The forearm of a palletizing robot is a welded box, and this piece closes its top. 150 a year.

The two side plates stand with their inner faces 100 mm apart. With x along the arm from the elbow axis and y upward, their upper edges run straight from (-283, 42) to (-100, 97), level to (40, 97), then down to (920, 46). The corners of those edges can be rounded to match your piece. It should lie flush with the edges from x = -250 to x = 890.

A rod end of 73 diameter swings about (-220, 0) between the plates and must stay free. At the drive's peak the forearm bends with 3,900 N m at the elbow. There the box is 143 deep, with 6 mm sides, and its floor strip only starts 45 ahead of the axis.

One strip follows all three slopes, so there is no cross weld where the bending is greatest. It is laser-cut from 5 mm S235, 100 wide to fit between the sides, and folded twice: by 16.7° behind the elbow and 3.3° ahead of it. The inside radius is 8, an easy bend for this plate.

At the elbow the sides and this strip together have I = 4.8 million mm⁴. The strip's outer face lies 56 from the neutral axis, so 3,900 N m gives 46 MPa there. The thickness therefore serves stiffness and welding more than strength.

Over the rod end the strip's underside passes 53 from the pin's axis, which leaves about 17 mm round the 73 eye.

The model, in CadQuery:

```python
"""Forearm top."""

import cadquery as cq

FORE_L = 920
FORE_W, FORE_T, FORE_STRIP_T, FORE_END_R = 56, 6, 5, 46  # FORE_W: half the width
FORE_TOP = [(-283, 42), (-100, 97), (40, 97), (FORE_L, FORE_END_R)]
STRIP_W = 2 * (FORE_W - FORE_T)
FORE_SLOPE = (FORE_TOP[2][1] - FORE_END_R) / (FORE_L - FORE_TOP[2][0])
_drop = FORE_STRIP_T / 2
FORE_TOP_PATH = [(-250, 49.3), (FORE_TOP[1][0] + 0.4, FORE_TOP[1][1] - _drop), (FORE_TOP[2][0], FORE_TOP[2][1] - _drop), (FORE_L - 30, FORE_END_R + 30 * FORE_SLOPE - _drop)]
FORE_BEND = 8


def folded_section(path, t):
    """Outline of a sheet of thickness t along a middle line, with sharp bends."""
    points = [cq.Vector(x, y, 0) for x, y in path]
    normals = [cq.Vector(0, 0, 1).cross((b - a).normalized()) for a, b in zip(points, points[1:])]
    offsets = [
        (n1 + n2) * (t / 2 / (1 + n1.dot(n2)))
        for n1, n2 in zip(normals[:1] + normals, normals + normals[-1:])
    ]
    upper = [p + o for p, o in zip(points, offsets)]
    lower = [p - o for p, o in zip(points, offsets)]
    return [(p.x, p.y) for p in lower + upper[::-1]]


strip = (
    cq.Workplane("XY", origin=(0, 0, -STRIP_W / 2))
    .polyline(folded_section(FORE_TOP_PATH, FORE_STRIP_T))
    .close()
    .extrude(STRIP_W)
    # inside of the bends, then outside
    .edges("|Z and >>Y[-2]")
    .fillet(FORE_BEND)
    .edges("|Z and >Y")
    .fillet(FORE_BEND + FORE_STRIP_T)
)

result = strip
```
